The levelling foot of a rack needs a thread inside the lower end of its upright, a channel of 2 mm steel 66 mm wide and 50 mm deep. The foot is an M10 x 1.5 stem, its axis 28 mm from the upright's outer side and 23 mm behind its front face; a lock nut is jammed against the thread's carrier from below. The foot pushes up with as much as 2.6 kN when the loaded rack is tilted. Within the upright, a rail and a beam begin 7 mm above the lower end, and the beam's flange comes to within 41 mm of the upright's outer side. The rack stands in a dry room. 8,000 a year.

There are 7 mm of height, so I use 6 mm S235 plate, set flush with the upright's end: four full turns of thread. Counting only half the thread's cylinder, π × 10 × 6 / 2 = 94 mm², 2.6 kN shears it at 28 MPa.

The plate is 38 x 41.4 mm. It butts against the upright's side and has a 0.3 mm gap at the face, so it drops in without forcing. It is MIG welded from below along both. The face's weld alone would bend the plate with 54 N m over a 38 x 6 mm section, 237 MPa, which is right at yield; the second weld along the side shares that load. The far edge stops 1 mm short of the beam's flange.

Corners have a 2.5 mm radius. The blank is laser cut, then drilled and tapped before welding. The thread sits well away from the beads and is plugged when the upright is powder coated.

CAD program (CadQuery, mm):

```python
"""Foot seat. Tapped plate in the foot of an upright. Origin: middle of the thread."""

import cadquery as cq

T = 2
FOOT_AT = (28, 23)  # from the upright's side and face
M10 = 10
SEAT_T, SEAT_L, SEAT_GAP, SEAT_CORNER = 6, 38, 0.3, 2.5  # butts on the upright's side, with a gap at its face
SEAT_XS = (T - FOOT_AT[0], T + SEAT_L - FOOT_AT[0])
SEAT_W = 2 * (FOOT_AT[1] - T - SEAT_GAP)

seat = (
    cq.Workplane("XY")
    .box(SEAT_L, SEAT_W, SEAT_T)
    .translate((sum(SEAT_XS) / 2, 0, 0))
    .edges("|Z")
    .fillet(SEAT_CORNER)
    .cut(cq.Workplane("XY").circle(M10 / 2).extrude(SEAT_T, both=True))
)

result = seat
```
